A field rover's deck lid is screwed down at six points. This piece stands at each of them, between lid and frame, so that tightening the screw does not bend the lid.

- The lid is 2 mm aluminium sheet, powder-coated, with a 9 mm hole at each point. Its underside must end up 13 mm above the frame rail.
- The rail has an 8.2 mm slot under the hole; an M6 screw passes through to a nut in it. A 12 mm washer lies on the lid.
- A foam seal runs 12 mm from the hole's centre.
- Screw force up to 4 kN.
- It must stay with the lid when that is lifted off, and leave nothing loose to drop into the grass.
- Rain.
- Twelve a year.

It is a plain bush, turned from 6061-T6 bar and anodised. The body is 13 mm high, which sets the lid's height directly.

The slot below takes away the middle of its seat, so the diameter matters. At 16 mm, with 0.5 mm chamfers, it rests on the slot's two lips with about 60 mm², and 4 kN gives 67 MPa there, which aluminium profile bears. It still clears the foam by 4 mm.

To stay with the lid it is bonded in. A pilot 8.6 mm across centres it in the 9 mm hole and leaves 0.2 mm all round for the powder coat and glue. The pilot is 1.8 mm high in a 2 mm sheet, so the washer presses on the lid and not on the pilot. The 6.6 mm bore is the usual clearance for M6.

The model, in build123d:

```python
"""Lid spacer."""

from build123d import *

ABOVE = (Align.CENTER, Align.CENTER, Align.MIN)
CLEAR = {3: 3.4, 4: 4.5, 5: 5.5, 6: 6.6}  # clearance holes, ISO 273
LEAD_IN = 0.5
RAIL_TOP = 290
THIN = 2
LID_TOP = 305
SPACER_D, SPACER_H, LID_HOLE = 16, LID_TOP - THIN - RAIL_TOP, 9  # each spacer is bonded into the lid
SPACER_PILOT = (LID_HOLE - 0.4, THIN - 0.2)  # it leaves room for the lid's powder coat and the glue

pilot_d, pilot_l = SPACER_PILOT
with BuildPart() as spacer:
    Cylinder(SPACER_D / 2, SPACER_H, align=ABOVE)
    chamfer(spacer.edges().filter_by(GeomType.CIRCLE), LEAD_IN)
    with Locations((0, 0, SPACER_H)):
        Cylinder(pilot_d / 2, pilot_l, align=ABOVE)
    Hole(CLEAR[6] / 2)

result = spacer.part
```
